Dirty water and air shoot into a waste tank together with screws, labels and bottle caps. We want a basket that catches the solids and that a cleaner lifts out by hand and rinses.

Heights are from the tank's top face, y is rearward from the machine's axle, x from its centreline. The tank's mouth is x = ±165, y = −232 to −50, with corners of radius 15. A rubber seal surrounds it from 16 mm outside its edge, and the closed lid lies 11 mm above the top face. The inlet pipe, 32 mm bore, ends at y = −26, x = 0, 37 mm below the top, and blows forward into the space under the mouth. The tank is full when its water stands 82 mm below the top, where a switch stops the suction; a float shuts the air off at 73. Nothing may be screwed to the tank.

It stays wet with detergent, and it gets dropped in sinks. 400 a year.

It is always wet and roughly handled, so I fold it from 1.5 mm stainless 304, laser-cut as one blank with no welds to trap dirt.

The basket is 326 wide, 2 mm clear of the mouth at each end, 104 from front to back and 126 deep. The end walls fold outward at the top into lips that rest about 12 mm on the tank's rim, short of the seal and under the lid. It simply lifts out.

Ears on the end walls, just under the lips, hold it front to back. Without them it slides 58 mm forward when the machine brakes, and slow solids then drop short of it. The ears run from y = −220 to −62, which leaves 4.5 mm of play each way before they meet the mouth's rounded corners. They are 20 mm high, so they stay within the rim even if a bump lifts the basket the 9 mm to the lid. The long front ears deepen to 50 mm at the wall, to stand up better to knocks in the sink.

The basket still fits back to front, and then its high wall shuts the jet out. So each lip has an arrow cut in it that points forward.

The jet sets the other two walls. The rear one, toward the pipe, ends 63 mm below the tank's top, 10 under the jet, which comes in at 21 to 53. The front one rises to 11 mm below the top and stops it. Water then drains through 25 slots in the floor, 4 × 74 mm. The edges are brushed, because hands reach in.

The rear wall must also hold back what floats. If it is 25 mm lower, a full tank's water stands 6 mm above it, and floating caps and labels wash out into the tank. At 63 mm below the top it ends 19 mm above the full level, and 10 above the level at which the float shuts.

The part in build123d (millimetres):

```python
"""Debris basket. It hangs in the tank's mouth; z = 0 is the tank's top."""

import math
from build123d import *

T2 = 1.52
T3 = 3.04
T5 = 4.76
BEND_R = {T2: 1.6, T3: 3.2, T5: 7}
SIDES = (1, -1)  # left, right
X, Y, Z = Vector(1, 0, 0), Vector(0, 1, 0), Vector(0, 0, 1)
WASTE_MOUTH = (165, -232, -50)


def outline(corners, inset=0.0):
    """A face through corners (u, v) or (u, v, radius), moved inward by inset."""
    spots = [Vector(c[0], c[1]) for c in corners]
    hand = math.copysign(1, sum(a.cross(b).Z for a, b in zip(spots, spots[1:] + spots[:1])))
    ends = []
    for k, corner in enumerate(corners):
        come, go = (spots[k] - spots[k - 1]).normalized(), (spots[(k + 1) % len(spots)] - spots[k]).normalized()
        turn = math.atan2(come.cross(go).Z, come.dot(go))
        left = (Vector(-come.Y - go.Y, come.X + go.X)).normalized()
        tip = spots[k] + left * (hand * inset / math.cos(turn / 2))
        radius = corner[2] - inset * hand * math.copysign(1, turn) if len(corner) > 2 else 0
        back = radius * math.tan(abs(turn) / 2)
        ends.append((tip - come * back, tip + left * math.copysign(radius / math.cos(turn / 2) - radius, turn), tip + go * back) if radius > 0 else (tip,))
    edges = []
    for here, there in zip(ends, ends[1:] + ends[:1]):
        if len(here) == 3:
            edges.append(Edge.make_three_point_arc(*here))
        if (there[0] - here[-1]).length > 1e-4:
            edges.append(Edge.make_line(here[-1], there[0]))
    face = Face(Wire(edges))
    return face if face.normal_at().Z > 0 else -face


def oblong(u0, u1, v0, v1, r=0):
    return [(u0, v0, r), (u1, v0, r), (u1, v1, r), (u0, v1, r)]


def slab(plane, corners, t, mode=Mode.ADD):
    """An outline on a plane, t thick."""
    extrude(plane * outline(corners), abs(t), dir=plane.z_dir * math.copysign(1, t), mode=mode)


def fold(root, out, up, width, t, leg, angle=90, r=None):
    """A bend and the leg after it: the flat ends at root, on the inside of the bend, runs on along out and turns toward up.
    leg is a length or an outline. Gives the leg's inner face, with y along the leg."""
    r = r or BEND_R[t]
    flat = Plane(root, out.cross(up), up)
    section = Face(Wire.make_polygon([flat.from_local_coords((u, 0, w)) for u, w, _ in oblong(-width / 2, width / 2, -t, 0)]))
    revolve(section, Axis(flat.offset(r).origin, flat.x_dir), angle)
    after = Plane(flat.location * Pos(0, 0, r) * Rot(angle, 0, 0) * Pos(0, 0, -r))
    if leg:
        slab(after, leg if isinstance(leg, list) else [(-width / 2, 0), (width / 2, 0), (width / 2, leg, 3), (-width / 2, leg, 3)], -t)
    return after


def setback(t):
    """From the outside of a square bend to the end of its flat."""
    return BEND_R[t] + t


BASKET_FRONT, BASKET_BACK, BASKET_DEEP = -170, -66, 126
EAR_FRONT, EAR_BACK, EAR_TOP, EAR_HIGH, EAR_ROOT = -220, -62, -3.2, 20, 50  # they end 4.5 short of the mouth's rounded corners, and start below the lip's bend
ARROW = [(0, -14), (3.5, -4), (1.2, -4), (1.2, 14), (-1.2, 14), (-1.2, -4), (-3.5, -4)]  # points forward

half, middle, low = WASTE_MOUTH[0] - 2 - setback(T2), (BASKET_FRONT + BASKET_BACK) / 2, T2 - BASKET_DEEP
wide = BASKET_BACK - BASKET_FRONT - 2 * setback(T2)
front, back, ear_low = middle - wide / 2, middle + wide / 2, EAR_TOP - EAR_HIGH
end_wall = [(front, low + BEND_R[T2]), (back, low + BEND_R[T2]), (back, ear_low, 3), (EAR_BACK, ear_low, 3), (EAR_BACK, EAR_TOP, 3), (back, EAR_TOP, 1), (back, -BEND_R[T2]),
            (front, -BEND_R[T2]), (front, EAR_TOP, 1), (EAR_FRONT, EAR_TOP, 3), (EAR_FRONT, ear_low, 8), (front, EAR_TOP - EAR_ROOT, 10)]  # y, z, radius; with an ear at each edge
with BuildPart() as basket:
    slab(Plane.XY.offset(-BASKET_DEEP), oblong(-half, half, middle - wide / 2, middle + wide / 2), T2)
    fold((0, middle + wide / 2, low), Y, Z, 2 * half, T2, 60)  # ends above a full tank's water and under the jet
    fold((0, middle - wide / 2, low), -Y, Z, 2 * half, T2, 112)  # the jet strikes this wall
    for side in SIDES:
        fold((side * half, middle, low), side * X, Z, wide, T2, None)
        slab(Plane.YZ.offset(side * (half + BEND_R[T2])), end_wall, side * T2)
        fold((side * (half + setback(T2)), middle, -BEND_R[T2]), Z, side * X, wide, T2, 13)
        slab(Plane((side * (WASTE_MOUTH[0] + 6.5), middle, 0), X, Z), ARROW, T2, Mode.SUBTRACT)
    with BuildSketch(Plane.XY.offset(-BASKET_DEEP)):
        with Locations((0, middle)), GridLocations(12, 0, 25, 1):
            SlotOverall(74, 4, rotation=90)
    extrude(amount=T2, mode=Mode.SUBTRACT)

result = basket.part
```
